The gripping head of a bottle packer hangs from two bars under the wrist. This is the left one. If its foot is not true to the pivot, the cups hang crooked.

Interfaces, from the pivot axis:
- A flanged pin with a 40 mm shank is held by four M8 bolts on a 72 mm circle, at 45° to the vertical.
- The head plate's upper face lies 203 mm below. Two M8 screws come up through it, 30 mm to the front and rear.
- Also in that joint: a round 6 mm dowel 14 mm to the front, and a diamond pin 14 mm to the rear, whose 10 mm shank is pressed 10 mm deep into this bar.
- Between the bar's inner face and the forearm there is 42 mm.

Loads: half of a 38 kg head and payload, and up to 1.1 kN fore and aft at the pivot. Yearly need: 40.

What matters is the foot's angle to the bore. I cut the outline from 19 mm S355 by laser, then mill the foot and bore the 40 mm hole in one set-up, so they cannot disagree.

The bar is 100 mm wide, with a 110 mm round end for the bolt circle. At the foot, 1.1 kN x 203 mm = 223 N m, and 223,000 / 29,500 mm³ = 8 N/mm² with the holes there taken off. Thickness comes from the joint below instead: the diamond pin's 10 mm hole enters the edge and leaves 4.5 mm on each side.

Two M8 threads, 20 mm deep, clamp the foot. The round dowel fixes its place and the diamond pin its direction, so small errors in hole distance do not jam the joint. Both pin holes are blind.

The model, in build123d:

```python
"""Left drop bar."""

from math import cos, radians, sin
from build123d import *

X, Y, Z = Vector(1, 0, 0), Vector(0, 1, 0), Vector(0, 0, 1)
CUT = Mode.SUBTRACT
SIDES = (-1, 1)


def polar(r, angle, about=(0, 0)):
    return about[0] + r * cos(radians(angle)), about[1] + r * sin(radians(angle))


def around(middle, size):
    return middle - size / 2, middle + size / 2


T19 = 19.05
PITCH = {4: 0.7, 5: 0.8, 6: 1, 8: 1.25, 10: 1.5, 12: 1.75, 16: 2, 24: 3}
CLEAR = {4: 4.5, 5: 5.5, 6: 6.6, 8: 9, 10: 11}
DIAMOND_STEP = 2
WRIST_R = 55
PIN_SHANK = 40
PIN_PCD = 72
DROP, DROP_W, DROP_SCREW_Y = 203, 100, 30
DROP_DOWEL_D, DROP_DOWEL_Y = 6, 14
DIAMOND_D, DIAMOND_L = 8, 10  # beside each round dowel in the drop bars
WRIST_BRACKET_SCREWS = [(-25, -94), (25, -94)]
WRIST_BRACKET_DOWELS, BRACKET_DOWEL_D = [(-38, -106), (38, -82)], 10


def block(x, y, z, mode=Mode.ADD):
    """A box between two values of each coordinate."""
    with Locations((sum(x) / 2, sum(y) / 2, sum(z) / 2)):
        Box(abs(x[1] - x[0]), abs(y[1] - y[0]), abs(z[1] - z[0]), mode=mode)


def on(point, normal=Z, x_dir=None):
    """The place whose z is that normal."""
    normal = Vector(normal)
    return Plane(origin=point, z_dir=normal, x_dir=x_dir or (Y if abs(normal.X) > 0.9 else X)).location


def pegs(d, points, along, length, mode=Mode.ADD):
    with Locations(*[on(p, along) for p in points]):
        Cylinder(d / 2, length, align=(Align.CENTER, Align.CENTER, Align.MIN), mode=mode)


def holes(d, points, along, depth):
    pegs(d, points, along, depth, CUT)


def cones(d, points, along, depth):
    with Locations(*[on(p, along) for p in points]):
        Cone(d / 2, 0, depth, align=(Align.CENTER, Align.CENTER, Align.MIN), mode=CUT)


def tapped(m, points, along, depth, pitch=None):
    """Blind threads; the core hole goes three pitches deeper and ends in the drill's point."""
    pitch = pitch or PITCH[m]
    core, floor = round(m - pitch + 0.01, 1), depth + 3 * pitch
    holes(m, points, along, depth)
    holes(core, points, along, floor)
    cones(core, [Vector(p) + along * floor for p in points], along, 0.3 * core)


def reamed(d, points, along, depth):
    """Blind plain holes, which end in the drill's point."""
    holes(d, points, along, depth)
    cones(d, [Vector(p) + along * depth for p in points], along, 0.3 * d)


def circle_of(pcd, count, z=0, start=None, about=(0, 0)):
    return [(*polar(pcd / 2, (180 / count if start is None else start) + 360 * k / count, about), z) for k in range(count)]


def at_z(points, z):
    return [(*p, z) for p in points]


bracket = False
stock = 0

with BuildPart() as part:
    block(around(0, DROP_W), (-DROP - stock, 0), (0, T19))
    pegs(2 * WRIST_R, [(0, 0, 0)], Z, T19)
    holes(PIN_SHANK, [(0, 0, 0)], Z, T19)
    holes(CLEAR[8], circle_of(PIN_PCD, 4), Z, T19)
    if not stock:
        tapped(8, [(s * DROP_SCREW_Y, -DROP, T19 / 2) for s in SIDES], Y, 20)
        reamed(DROP_DOWEL_D, [(-DROP_DOWEL_Y, -DROP, T19 / 2)], Y, 14)
        reamed(DIAMOND_D + DIAMOND_STEP, [(DROP_DOWEL_Y, -DROP, T19 / 2)], Y, DIAMOND_L)
    if bracket:
        holes(8, at_z(WRIST_BRACKET_SCREWS, 0), Z, T19)
        holes(BRACKET_DOWEL_D, at_z(WRIST_BRACKET_DOWELS[:1], 0), Z, T19)
    if bracket and not stock:
        reamed(DIAMOND_D + DIAMOND_STEP, at_z(WRIST_BRACKET_DOWELS[1:], T19), -Z, DIAMOND_L)

result = part.part
```
